This is the middle length of a gantry's column. It stands between two horizontal plates, each 244 mm square, and must be joined rigidly to both. The lower plate's top is 938.5 mm above the floor; the upper plate's underside is at 1,875 mm. Each plate has a central 120 mm hole, through which supply cables rise, so that way must stay open.

In an emergency stop the column takes 1.9 kN sideways, 1,311 mm above the shaft's lower end, along either horizontal axis. It also carries 16 kN downward. Bending of this length alone may add no more than 0.12 mm of sway at the height of the side load. The hall is dry. Yearly need: 160.

Stiffness governs, and the cables need a hollow middle. Square tube gives equal stiffness along both axes, and needs only two saw cuts. S235 is enough, because a stronger steel would be no stiffer.

The tube is 228.6 mm square, which leaves a 7.7 mm ledge on the plates for the weld all round. With a 9.525 mm wall, I is about 6.3 × 10⁷ mm⁴. The sway is 1,900 × (1,311³ - 375³) / (3 × 210,000 × 6.3 × 10⁷) = 0.105 mm. A 6.35 mm wall would give about 0.15 mm and miss the limit. Stress from the side load is only about 5 MPa.

The length is 936.5 mm, the distance between the plates. The bore is 209.5 mm across, far wider than the cable holes. There are no holes in the walls.

CAD program (FreeCAD, mm):

```python
"""Column shaft. z = 0 is its lower end, on the lower plate; NECK_Z and COLLAR_Z are the plates' undersides above the floor."""

import FreeCAD as App
import Part
from FreeCAD import Vector

TUBE, TUBE_R = 228.6, 22
COLUMN_WALL = 9.525
NECK_Z = 929
COLLAR_Z = 1875
NECK_T = 9.53


def rounded_bar(size, radius, length):
    h = size / 2
    c = h - radius  # corner centre
    m = c + radius * 0.5 ** 0.5  # middle of the corner arc
    edges = []
    for i in range(4):
        side = Part.LineSegment(Vector(h, -c, 0), Vector(h, c, 0)).toShape()
        corner = Part.Arc(Vector(h, c, 0), Vector(m, m, 0), Vector(c, h, 0)).toShape()
        for edge in (side, corner):
            edge.rotate(Vector(0, 0, 0), Vector(0, 0, 1), 90 * i)
            edges.append(edge)
    return Part.Face(Part.Wire(edges)).extrude(Vector(0, 0, length))


def tube(wall, length):
    outer = rounded_bar(TUBE, TUBE_R, length)
    inner = rounded_bar(TUBE - 2 * wall, TUBE_R - wall, length)
    return outer.cut(inner)


SHAFT_L = COLLAR_Z - NECK_Z - NECK_T

result = tube(COLUMN_WALL, SHAFT_L)
Part.show(result)
```
